When a transformer is serviced, its core and coils are lifted out by the cover. Four of these parts hang from the cover's underside and link it to the core's frame. A lifting eye stands above each one, in the same upright plane.

Take the cover's underside as datum. An upright steel hanger, 80 mm wide and 10 mm thick, rises from the frame and covers heights from 25 to 125 mm below. An M16 bolt joins it to your part, 60 mm below the datum; the hanger's hole is slotted upright by 6 mm. The gap between the two faces varies from 0 to 6 mm, and bare shims fill it. The frame itself begins 125 mm below the datum and mustn't be touched.

Each link carries 7.4 kN straight down. The joint also earths the frame to the cover. It lives in hot oil. 800 a year.

The link is a flat S235 plate, laser-cut and welded upright under the cover. It is painted with the cover, but its bolted face is masked, as the earth path runs through it.

It is 80 mm wide, like the hanger, and 100 mm long, which ends it 25 mm above the frame. The hole is 18 mm, for M16, and sits 60 mm below the cover. It can be round, because the hanger's slot takes up errors in height.

The thickness of 12 mm comes from the offset of the joint. With 6 mm of shims, the load passes 6 + 6 + 5 = 17 mm from the plate's middle. If the tab takes all of that bending, the section through the hole, 62 × 12 mm, sees 7400 / 744 + 7400 × 17 / 1488 = 95 MPa, against a yield of 235 MPa.

Below the hole 31 mm of steel remain, so the bolt can't tear out.

CAD program (CadQuery, mm):

```python
"""Cover tab, drawn lying flat, with the middle of its outline on the origin. The edge at y = 50 is welded to the cover's underside.
Sizes named _Z are heights above the ground, and COVER_Z is that underside."""

import cadquery as cq

RIM_Z = 1172
RIM_T = 10
STOP_D = 8
COVER_Z = RIM_Z + RIM_T + STOP_D
LUG_T = 12
HANGER_W = 80
HANGER_H = 100
HANGER_BOLT_Z = 1130
length = HANGER_W
width = HANGER_H
thickness = LUG_T
holes = [(0, HANGER_BOLT_Z - COVER_Z + HANGER_H / 2)]
hole_d = 18

result = (
    cq.Workplane("XY")
    .rect(length, width)
    .pushPoints(holes)
    .circle(hole_d / 2)
    .extrude(thickness)
)
```
